A hollow shaft must turn the ball screw of an electric jack with 44 N m and pass 25 kN, up or down, into two taper roller bearings of 40 mm bore. Along the vertical axis from the worm wheel's middle plane, the bearings' inner rings stand from 19 to 38 mm on either side and 38 mm seal lips run at 49 mm; the wheel's hub, with a 40 mm bore and a 12 x 8 x 28 mm key, reaches from 12 mm below to just under the upper bearing. The screw's 25 h6 journal with its 8 x 7 x 40 mm key passes right through, its shoulder (31 mm across the flat) bearing at 59 mm above and its lock nut at 59 mm below, and 300 sleeves are needed a year.

The hardest-pressed place is the upper end, where the screw's shoulder bears. Between its 31 mm edge and the chamfered bore, less the keyway, 25,000 N / 204 mm² gives about 120 MPa. Plain C45, which yields at about 350 MPa, would bear that, but the seal lips would soon wear grooves in it. I therefore turn the sleeve from 16MnCr5, case harden it and grind the seats and the seal tracks.

A 52 mm collar, from 19 to 12 mm below the wheel's middle, works both ways. In push it presses on the lower bearing. In pull it lifts the wheel's hub against the upper one. Undercuts 2 mm wide on both sides let the grinding wheel run out.

The bearing seats are 40.02 mm and the seal tracks 38 mm, so the bearing rings pass over the tracks without scratching them. Tapers 3 mm long at the ends open the seal lips.

The two keyways lie opposite each other. The wheel's key seat goes down to 15 mm radius and the screw's keyway out to 15.8 mm, so on the same side they would break into each other.

CAD program (build123d, mm):

```python
"""Drive sleeve."""

from math import radians, tan
from build123d import *

M6 = 0.02
P9 = 0.03
BREAK = 0.5
SEAL_LEAD = 3
TAPER_D = 40
SEAL_D = 38
SCREW_KEY, WHEEL_KEY = (8, 7, 40, 4), (12, 8, 28, 5)  # DIN 6885: width, height, length, depth in the shaft
HUB_KEYWAY = 3.3
HUB_LOW = -12
TAPER_Z = 19
BOX_H = 98
COVER_T = 10
SLEEVE_END = BOX_H / 2 + COVER_T
SLEEVE_COLLAR, SEAT_END, WHEEL_KEY_Z, UNDERCUT_W, UNDERCUT = 52, 40, 4, 2, 0.6
JOURNAL = 25


def radial(r, angle, z):
    """A place at radius r whose z points away from the axis and whose x lies along it."""
    return Rot(0, 0, angle) * Pos(r, 0, z) * Rot(0, 90, 0)


def barrel(d, z0, z1, mode=Mode.ADD):
    with Locations((0, 0, (z0 + z1) / 2)):
        Cylinder(d / 2, abs(z1 - z0), mode=mode)


def groove(d, floor, z, width):
    with BuildSketch(Plane.XY.offset(z)) as ring:
        Circle(d / 2 + 1)
        Circle(floor / 2, mode=Mode.SUBTRACT)
    extrude(ring.sketch, width, mode=Mode.SUBTRACT)


def seat_size(key):
    width, _, length, depth = key
    return width - P9, length + 0.2, depth


def key_seat(key, d, angle, z):
    width, length, depth = seat_size(key)
    with BuildSketch(radial(d / 2 - depth, angle, z)) as seat:
        SlotOverall(length, width)
    extrude(seat.sketch, 2 * depth, mode=Mode.SUBTRACT)


def keyway(width, reach, z0, z1, angle=0):
    with Locations(Location((0, 0, z0), (0, 0, angle))):
        Box(reach, width, z1 - z0, align=(Align.MIN, Align.CENTER, Align.MIN), mode=Mode.SUBTRACT)


def rims(*circles):
    """The round edges given as (diameter, z)."""
    return [e for e in edges().filter_by(GeomType.CIRCLE) for d, z in circles
            if abs(2 * e.radius - d) < 0.2 and (e.arc_center - Vector(0, 0, z)).length < 0.01]


def seal_lead(d, z, length):
    """A 20 degree lead-in for a lip seal, from the shaft's end at z."""
    with BuildSketch(Plane.XZ) as wedge:
        drop = abs(length) * tan(radians(20))
        Polygon((d / 2 - drop, z), (d / 2 + drop, z), (d / 2 + drop, z + 2 * length), align=None)
    revolve(wedge.sketch, Axis.Z, mode=Mode.SUBTRACT)


with BuildPart() as sleeve:
    barrel(TAPER_D + M6, -SEAT_END, SEAT_END)
    chamfer(sleeve.edges().filter_by(GeomType.CIRCLE), (TAPER_D + M6 - SEAL_D) / 2)
    barrel(SEAL_D, -SLEEVE_END, SLEEVE_END)
    barrel(SLEEVE_COLLAR, -TAPER_Z, HUB_LOW)
    for z in (-TAPER_Z - UNDERCUT_W, HUB_LOW):
        groove(TAPER_D, TAPER_D - UNDERCUT, z, UNDERCUT_W)
    for side in (-1, 1):
        seal_lead(SEAL_D, side * SLEEVE_END, -side * SEAL_LEAD)
    Hole(JOURNAL / 2)
    chamfer(rims((JOURNAL, -SLEEVE_END), (JOURNAL, SLEEVE_END)), BREAK)
    keyway(SCREW_KEY[0], JOURNAL / 2 + HUB_KEYWAY, -SLEEVE_END, SLEEVE_END)
    key_seat(WHEEL_KEY, TAPER_D, 180, WHEEL_KEY_Z)

result = sleeve.part
```
